Join a gearhead's output shaft to a short shaft below it that turns a tuning key. Both are 8 mm in diameter, 0.02 mm under size, with a flat 3.5 mm from the axis, and both flats face the same way. Heights count from the top of the key socket on the lower shaft: that shaft ends at 11 mm, the upper one begins at 19 mm, and a boss on the gearhead's face reaches down to 37 mm. The lower shaft hangs from this joint, and its socket finds its own centre on the key, so the two axes may tilt by up to a degree. The torque is 0.8 N m running and 1.1 N m at most, at 100 rpm, in both directions. Four are needed a year, for indoor use.

The joint must be stiff in twist yet give a little in tilt, within the 37 mm between socket and gearhead. One piece of 6061 aluminium does both: it is turned 18 mm in diameter and 26 mm long, bored 8 mm right through, then slit.

Each shaft enters 9 mm, which leaves 8 mm free in the middle. Four slits 0.8 mm wide stand there at 2 mm pitch, clear of both shaft ends. They come from four sides, each leaving 5 mm uncut. One opposed pair lets the coupling bend one way and the other pair the other way. A degree of tilt closes a 13 mm deep slit by about 0.2 mm, so it stays open.

At 1.1 N m the force at the shaft's surface is 275 N. An M4 set screw therefore bears on each flat, in the middle of the shaft's 9 mm, rather than relying on a plain clamp.

The part in CadQuery (millimetres):

```python
"""Coupling. z = 0 is its lower end, 2 mm above the top of the key socket; the shafts' flats face -y."""

import cadquery as cq

SHAFT_D = 8
COUPLING_D = 18
COUPLING_L = 26
SET_SCREW_IN = 4.5
EDGE = 0.5
SLIT_W, SLIT_PITCH, SLIT_LEFT, SLIT_ANGLES = 0.8, 2, 5, (0, 180, 90, 270)
SET_SCREWS = (SET_SCREW_IN, COUPLING_L - SET_SCREW_IN)
SLITS = [(COUPLING_L / 2 + (k - 1.5) * SLIT_PITCH, angle) for k, angle in enumerate(SLIT_ANGLES)]

bore = cq.Workplane("XY").circle(SHAFT_D / 2).extrude(COUPLING_L)
coupling = (
    cq.Workplane("XY")
    .circle(COUPLING_D / 2)
    .extrude(COUPLING_L)
    .rotate((0, 0, 0), (0, 0, 1), 45)
    .cut(bore)
    .edges("%CIRCLE")
    .chamfer(EDGE)
)

for z, angle in SLITS:
    slit = (
        cq.Workplane("XY")
        .box(COUPLING_D, 2 * COUPLING_D, SLIT_W, centered=(False, True, True))
        .translate((SLIT_LEFT - COUPLING_D / 2, 0, z))
        .rotate((0, 0, 0), (0, 0, 1), angle)
    )
    coupling = coupling.cut(slit)

set_screws = cq.Workplane("XZ").pushPoints([(0, z) for z in SET_SCREWS]).circle(2).extrude(COUPLING_D)

result = coupling.cut(set_screws)
```
